This link keeps a palletizing robot's tool level. It runs beside the upper arm and joins a rocker at the elbow to the wrist. Every kilogram in it is carried on the moving arm.

- Joint axes: parallel, 1,200 mm apart.
- At each joint it rides on two taper roller bearings, 55 mm outside and 17 mm wide, with a 55 × 7 mm lip seal on the side of the pin's boss and a screwed cap on the other.
- The boss faces lie 31 mm from the rod's middle plane, on opposite sides at the two ends.
- Near the elbow it passes through a groove 46 mm wide, centred on that plane.
- Load: 3.4 kN of pull at rest, about 9 kN when hard acceleration meets the end of the range.
- Factory air, 0 to 45 °C. 300 a year.

The load is small for the length, so weight and buckling set the section. Cast A356-T6 weighs little more than a third of iron in the same shape. Sand casting forms shank and eyes in one piece, flat in the mould, with only the eyes cored.

The shank is an I-section, 58 mm high and 40 mm thick, with a 16 mm web and 11 mm flanges. Its area of about 1,450 mm² sees 6 MPa at 9 kN. Sideways it buckles above 50 kN over 1,200 mm. At 40 mm it passes the groove with 3 mm on each side. Ribs divide each face into four bays.

The eyes are 56 mm wide, which leaves 3 mm to the bosses. Each has two 25 mm deep seats, on either side of a 6 mm shoulder: one for a 17 mm bearing and the 7 mm seal, the other for a bearing and the cap. Four M5 threads on the outer face take the cap.

CAD program (build123d, mm):

```python
"""Upper rod."""

import functools
import math
from typing import NamedTuple
from build123d import *

COARSE = {3: 0.5, 4: 0.7, 5: 0.8, 6: 1, 8: 1.25, 10: 1.5, 12: 1.75, 16: 2, 20: 2.5}  # ISO 261 pitches
STOCK = 3  # machining stock on castings
DRAFT = 2


class Holes(NamedTuple):
    """Like holes that start on a face, whose z points out of the metal."""
    face: Plane
    points: list
    d: float  # drilled or reamed size
    depth: float  # of the full diameter
    tap: float = 0
    pitch: float = 0
    thread: float = 0  # tapped length
    sink: tuple = ()  # counterbore: diameter, depth
    reamed: bool = False


class Bore(NamedTuple):
    """A milled round seat; with no depth, a faced pad."""
    face: Plane
    d: float
    depth: float = 0
    cored: float = 0  # the hole that is there already
    lead: float = 0  # lead-in chamfer
    stock: float = 0  # metal above the face
    boss: float = 0  # what stays standing in the middle


class Pocket(NamedTuple):
    """A milled rectangle with round corners."""
    face: Plane
    long: float
    wide: float
    corner: float
    depth: float = 0
    stock: float = 0


class Taper(NamedTuple):
    """Tapered roller bearing: the outer ring's back lies on z = 0, the inner ring's on z = width."""
    name: str
    bore: float
    outer: float
    width: float
    cone: float
    cup: float
    roller: float
    rollers: int
    angle: float
    grams: tuple


def polar(radius, angle):
    return radius * math.cos(math.radians(angle)), radius * math.sin(math.radians(angle))


def ring(circle, count, start=0.0, about=(0, 0)):
    return [tuple(Vector(about) + Vector(polar(circle / 2, start + 360 * k / count)))[:2] for k in range(count)]


def four(x, y, about=(0, 0)):
    return [(about[0] + i * x, about[1] + j * y) for i, j in ((1, 1), (-1, 1), (-1, -1), (1, -1))]


def rect(long, wide, corner, about=(0, 0)):
    return [(*p, corner) for p in four(long / 2 - corner, wide / 2 - corner, about)]


def top(z, at=(0, 0)):
    return Plane((*at, z), x_dir=(1, 0, 0), z_dir=(0, 0, 1))


def under(z, at=(0, 0)):
    return Plane((*at, z), x_dir=(1, 0, 0), z_dir=(0, 0, -1))


def tapped(face, points, size, thread, pitch=0.0, depth=0.0):
    pitch = pitch or COARSE[size]
    return Holes(face, points, round(size - pitch + 0.001, 1), depth or math.ceil(thread + 2.5 * pitch), size, pitch, thread)


UPPER_L = 1200
ROD_BEARING = Taper("taper roller bearing 32006, 30 x 55 x 17", 30, 55, 17, 17, 13, 5.9, 19, 16, (56, 114))
EYE_R = 44
EYE_W = 56
EYE_SHOULDER = (46, 6)
ROD_T, ROD_WEB, ROD_FLANGE, ROD_RIB, ROD_BAYS = 40, 16, 11, 22, 4
UPPER_ROD_W = 58
EYE_SEAT = (EYE_W - EYE_SHOULDER[1]) / 2
EYE_BOLTS = ring(71, 4, 45)


def eye_seats(length, side):
    """One side of a rod's two eyes: the face, then the bearing's seat."""
    faces = [(top if side > 0 else under)(side * EYE_W / 2, (x, 0)) for x in (0, length)]
    cored = EYE_SHOULDER[0] - 2 * STOCK
    return [b for f in faces for b in (Bore(f, 2 * EYE_R + 8, cored=cored, stock=STOCK), Bore(f, ROD_BEARING.outer, EYE_SEAT, cored, 1))]


def eye_waists(length):
    return [Bore(top(EYE_SHOULDER[1] / 2, (x, 0)), EYE_SHOULDER[0], EYE_SHOULDER[1] + 1, EYE_SHOULDER[0] - 2 * STOCK) for x in (0, length)]


def eye_threads(length):
    """The cap lies on the +z side at x = 0, the wrist's end, and on the -z side at the rocker's."""
    return [tapped(f, EYE_BOLTS, 5, 12) for f in (top(EYE_W / 2), under(-EYE_W / 2, (length, 0)))]


def rod_point(length, bow, share):
    """A point of the rod's centre line, which bows toward -y."""
    if not bow:
        return share * length, 0
    radius = (length ** 2 / 4 + bow ** 2) / (2 * bow)
    x, y = polar(radius, -90 + (2 * share - 1) * math.degrees(math.asin(length / 2 / radius)))
    return length / 2 + x, radius - bow + y


def rib_holes(length, bow):
    return Holes(top(ROD_T / 2), [rod_point(length, bow, k / ROD_BAYS) for k in range(1, ROD_BAYS)], 8, ROD_T)


def belt(corners, inset=0.0, z=0.0):
    """The outline round corners (x, y, radius), listed against the clock; a hollow corner has a negative radius."""
    rounds = [(Vector(x, y, z), r - inset) for x, y, r in corners]
    if len(rounds) == 1:
        return Wire.make_circle(rounds[0][1], Plane(rounds[0][0]))
    runs = []
    for (a, ra), (b, rb) in zip(rounds, rounds[1:] + rounds[:1]):
        way, sine = (b - a).normalized(), max(-1, min(1, round((ra - rb) / (b - a).length, 9)))
        out = way * sine + Vector(way.Y, -way.X) * math.sqrt(1 - sine * sine)
        runs.append((a + out * ra, b + out * rb, out))
    edges = []
    for (_, start, out), (end, onward, _) in zip(runs[-1:] + runs[:-1], runs):
        edges.append(Edge.make_tangent_arc(start, Vector(-out.Y, out.X), end))
        if (onward - end).length > 0.001:
            edges.append(Edge.make_line(end, onward))
    return Wire(edges)


def prism(corners, z0, z1, inset=0.0):
    return Solid.extrude(Face(belt(corners, inset, z0)), Vector(0, 0, z1 - z0))


def slab(corners, z0, z1, mid, edge=3.0, draft=DRAFT):
    """A cast wall from z0 to z1: widest at mid, drafted from there, its free edges rounded."""
    solid = Solid.make_loft([belt(corners, abs(z - mid) * math.tan(math.radians(draft)), z) for z in sorted({z0, mid, z1})], ruled=True)
    rims = [e for e in solid.edges() if any(abs((e @ 0).Z - z) + abs((e @ 1).Z - z) < 1e-4 for z in {z0, z1} - {mid})]
    return solid.fillet(edge, rims) if edge else solid


def drum(at, radius, z0, z1, mid, edge=3.0, draft=DRAFT):
    return slab([(*at, radius)], z0, z1, mid, edge, draft)


def rod(d, z0, z1, at=(0, 0)):
    return Solid.make_cylinder(d / 2, z1 - z0, top(z0, at))


def spun(points):
    """A solid of revolution about z through (diameter, z)."""
    return Solid.revolve(Face(Wire.make_polygon([(d / 2, 0, z) for d, z in points])), 360, Axis.Z)


def cutters(feature):
    """What the machine takes away for a feature."""
    f = feature
    if isinstance(f, Pocket):
        return [f.face * prism(rect(f.long, f.wide, f.corner), -f.depth, f.stock + 0.2)]
    if isinstance(f, Bore):
        mouth = [(f.d, -f.lead), (f.d + 2 * f.lead, 0), (f.d + 2 * f.lead, 0.2)] if f.lead else [(f.d, f.stock + 0.2)]
        return [f.face * spun([(f.boss, -f.depth), (f.d, -f.depth), *mouth, (f.boss, mouth[-1][1])])]
    outline = [(0, -f.depth - 0.3 * f.d), (f.d, -f.depth)]
    if f.tap:
        outline = [*outline, (f.d, -f.thread), (f.tap, -f.thread)] if f.depth > f.thread else [outline[0], (f.tap, -f.thread)]
    if f.sink:
        outline += [(f.d, -f.sink[1]), (f.sink[0], -f.sink[1])]
    hole = spun([*outline, (outline[-1][0], 0.2), (0, 0.2)])
    return [f.face.location * Pos(*p) * hole for p in f.points]


def machine(*features):
    """Cuts the features from the part that is being built."""
    for feature in features:
        add(cutters(feature), mode=Mode.SUBTRACT)


def rod_band(length, bow, width, start, end):
    """Corners of a band with round ends along the rod's centre line."""
    ends = [(*rod_point(length, bow, share), width / 2) for share in (start, end)]
    if not bow:
        return ends
    radius = (length ** 2 / 4 + bow ** 2) / (2 * bow)
    return [ends[0], (length / 2, radius - bow, radius + width / 2), ends[1], (length / 2, radius - bow, width / 2 - radius)]


@functools.cache
def rod_skin(length, bow, width):
    """An I-section shank with a rib between its bays, and an eye at each end."""
    bay, reach = width - 2 * ROD_FLANGE, (ROD_RIB + width - 2 * ROD_FLANGE) / 2 / length
    with BuildPart() as skin:
        add(slab(rod_band(length, bow, width, 0, 1), -ROD_T / 2, ROD_T / 2, 0, 4, 3))
        for k in range(ROD_BAYS):
            band = rod_band(length, bow, bay, max(k / ROD_BAYS + reach, 0.075), min((k + 1) / ROD_BAYS - reach, 0.925))
            add([slab(band, ROD_WEB / 2, ROD_T / 2 + 1, ROD_T / 2 + 1, 4, 10), slab(band, -ROD_T / 2 - 1, -ROD_WEB / 2, -ROD_T / 2 - 1, 4, 10)], mode=Mode.SUBTRACT)
        add([drum((x, 0), EYE_R + 1, -EYE_W / 2 - STOCK, EYE_W / 2 + STOCK, 0, 2) for x in (0, length)])
    return skin.part


def rod_cores(length):
    return [rod(EYE_SHOULDER[0] - 2 * STOCK, -EYE_W / 2 - 25, EYE_W / 2 + 25, (x, 0)) for x in (0, length)]


length = UPPER_L
bow = 0
width = UPPER_ROD_W

with BuildPart() as link:
    add(rod_skin(length, bow, width))
    add(rod_cores(length), mode=Mode.SUBTRACT)
    machine(*eye_seats(length, 1), *eye_seats(length, -1), *eye_waists(length), *eye_threads(length), rib_holes(length, bow))

result = link.part
```
